A free-running roller presses film against a driven one. It overhangs from a lever on the pin to be designed here, 12 a year. The lever's front face is the datum. It has a blind seat 12 mm across and 5 mm deep, and a countersunk M5 screw, 16 mm long, comes through the last 5 mm of the lever from behind. The roller begins 3.9 mm in front of the datum and is 70 mm long. Each of its ends holds a bearing of 10 mm bore and 5 mm width, with an inner ring of 12.9 mm outside. In front of it goes a retaining collar of 10.03 mm bore and 9 mm length. The roller presses with 41 N in use, spread along its length, and with 260 N if somebody leans on the lever's handle.

This is a cantilever, loaded at the roller's middle 35 mm from the first bearing. With 10 mm fixed by the bearings, 260 N give 9.1 N m and 99 MPa at the shoulder, where the screw's 5 mm hole reaches through, and running loads only 16 MPa. Free-cutting stainless 303 takes that and needs no plating.

The root is 11.98 mm across for the lever's seat and 8.9 mm long: 5 mm in the seat and 3.9 mm out to the roller. Its front edge is the bearing's shoulder. At 12 mm it stays inside the 12.9 mm inner ring and can't rub on the outer one.

The seat is shallow, so the M5 screw has to keep the root's end face tight on its floor. The roller's middle is 43.9 mm from that floor. Inside its chamfer the face is a ring 11 mm across, round the screw's 5.5 mm hole in the lever, and it begins to open when the moment passes the screw's pull times 1.72 mm. Running loads take 1.8 N m / 1.72 mm = 1.0 kN to keep it shut. The handle's load would take 11.4 N m / 1.72 mm = 6.6 kN for that, and 11.4 N m / 5.5 mm = 2.1 kN to keep the root from tipping. Tightened to 4.5 N m, the screw pulls with about 4.5 kN: the face is tight in use, and if somebody leans on the handle it opens a little on one side, but the root doesn't tip. The thread is 12.5 mm deep for the 11 mm of screw that enter.

The 10 mm part is 84 mm long and ends 5 mm past the collar. It is turned against the tailstock, since a pin this slender would spring away from the tool.

The model, in build123d:

```python
"""Nip pin. It begins at z = 0 with the root's end face, on the floor of the lever's seat; the lever's front face, the datum, is at z = 5."""

from build123d import *

X, Y, Z = Vector(1, 0, 0), Vector(0, 1, 0), Vector(0, 0, 1)  # Z runs along the pin, toward its free end
CUT = Mode.SUBTRACT
PITCH = {3: 0.5, 4: 0.7, 5: 0.8, 6: 1, 8: 1.25}
LEAD_IN = 0.5
FILM_Y = -49
ROLLER_LENGTH = 70
PIN_D = 12
NIP_SEAT = 5
PIN_END = -98
ROLLER_BACK = FILM_Y + ROLLER_LENGTH / 2
LEVER_T = 10
LEVER_PLAY = 0.1
LEVER_FACE = -LEVER_PLAY - LEVER_T
ORIGIN = Vector()


def on(at, way, x=None):
    """The place whose z points along way."""
    return Location(Plane(at, x_dir=x or (X if abs(Vector(way).X) < 0.9 else Y), z_dir=way))


def rod(d, spots, way, length, mode=Mode.ADD):
    with Locations(*(on(p, way) for p in spots)):
        Cylinder(d / 2, length, align=(Align.CENTER, Align.CENTER, Align.MIN), mode=mode)


def drill(d, spots, way, depth):
    rod(d, spots, way, depth, CUT)


def tap(m, spots, way, depth):
    """A blind thread, drilled two pitches deeper."""
    drill(m, spots, way, depth)
    drill(round(m - PITCH[m], 1), spots, way, depth + 2 * PITCH[m])


def outline(plane, corners):
    """A polygon; a third number rounds that corner."""
    with BuildSketch(plane) as sketch:
        with BuildLine():
            Polyline(*(c[:2] for c in corners), close=True)
        make_face()
        for c in corners:
            if len(c) > 2:
                fillet(sketch.vertices().sort_by_distance(c[:2])[0], c[2])
    return sketch.sketch


def steps(outside, inside=(), start=0, edge=LEAD_IN):
    """Half the section of a turned piece: (diameter, length) along z, outside and in the bore, with its sharp corners chamfered, except at steps of 1.5 mm or less."""
    def side(sizes):
        z, points = start, []
        for d, length in sizes:
            points += [Vector(d / 2, z), Vector(d / 2, z := z + length)]
        return points
    loop = side(outside) + side(inside or [(0, sum(length for _, length in outside))])[::-1]
    corners = []
    for before, here, after in zip(loop[-1:] + loop, loop, loop[1:] + loop[:1]):
        a, b = before - here, after - here
        if edge and here.X and b.cross(a).Z > 0 and min(a.length, b.length) > 1.505:
            corners += [here + a.normalized() * edge, here + b.normalized() * edge]
        else:
            corners.append(here)
    return outline(Plane.XZ, [(p.X, p.Y) for p in corners])


with BuildPart() as p:
    revolve(steps([(PIN_D - 0.02, NIP_SEAT + LEVER_FACE - ROLLER_BACK), (10, ROLLER_BACK - PIN_END)]), Axis.Z)
    tap(5, [ORIGIN], Z, 12.5)

result = p.part
```
